Background: the lifting arms of a mower turn on one cross shaft low in the chassis nose. This part joins the shaft's two bearing bosses, so that they stay in line under load.
- Bosses: 60 mm outside, 44 mm bore. Their inner ends face each other 366 mm apart.
- The 35 mm shaft runs through the part and must not touch it. The bosses are lined up on a mandrel in their bores while everything is joined.
- The chassis walls hold the bosses at 221 mm either side of centre. The arms push on the shaft at 260 mm either side, with up to 30 kN each when their rams reach the 200 bar relief, both the same way.
- Room: 85 mm in diameter about the shaft.
- 150 needed a year, outdoors, in mud.

Both arms push the same way outside the walls, so the span between the walls sees a constant bending moment: 30 kN × 39 mm = 1.17 kN m. A round tube takes that in any direction, whatever the arms' angle.

I saw it from 60 × 5 mm tube in S355, 366 mm long. Its section modulus is about 11,000 mm³. Even if the shaft took no share, the stress would be about 106 MPa. The outside matches the bosses, so the joint is a plain ring weld between equal diameters. The 50 mm bore passes the mandrel and clears the shaft by 7.5 mm all round.

Two square saw cuts are not enough. The ring welds carry the whole moment, and a closed square joint in a 5 mm wall doesn't weld through from outside: at 2 mm deep, its section modulus is about 5,100 mm³ and its stress about 229 MPa. So both ends have an outside bevel of 4 mm at 45°, which leaves a 1 mm land to melt through. Welded through and filled flush, the joint has the tube's full section and its 106 MPa. The bosses are held by the mandrel, so the tube's ends don't have to locate anything.

The part in FreeCAD (millimetres):

```python
"""Pivot tube, along z from one end; the centre between the chassis walls is at z = 183."""

import FreeCAD as App
import Part
from FreeCAD import Vector

ARM_Y = 260
BOSS = (60, 50)
PIVOT_GAP = 2
BOSS_Y = ARM_Y - 1.5 * BOSS[1] - PIVOT_GAP  # the inner end of each boss in the chassis
WELD_BEVEL = 4  # leaves a land of 1 mm


def sleeve(bore, d, length):
    return Part.makeCylinder(d / 2, length).cut(Part.makeCylinder(bore / 2, length))


def make_pivot_tube():
    """Its ends are bevelled outside, so that the ring welds go through the wall."""
    tube = sleeve(BOSS[0] - 10, BOSS[0], 2 * BOSS_Y)
    rims = [e for e in tube.Edges if isinstance(e.Curve, Part.Circle) and abs(e.Curve.Radius - BOSS[0] / 2) < 1e-6]
    return tube.makeChamfer(WELD_BEVEL, rims)


result = make_pivot_tube()
Part.show(result)
```
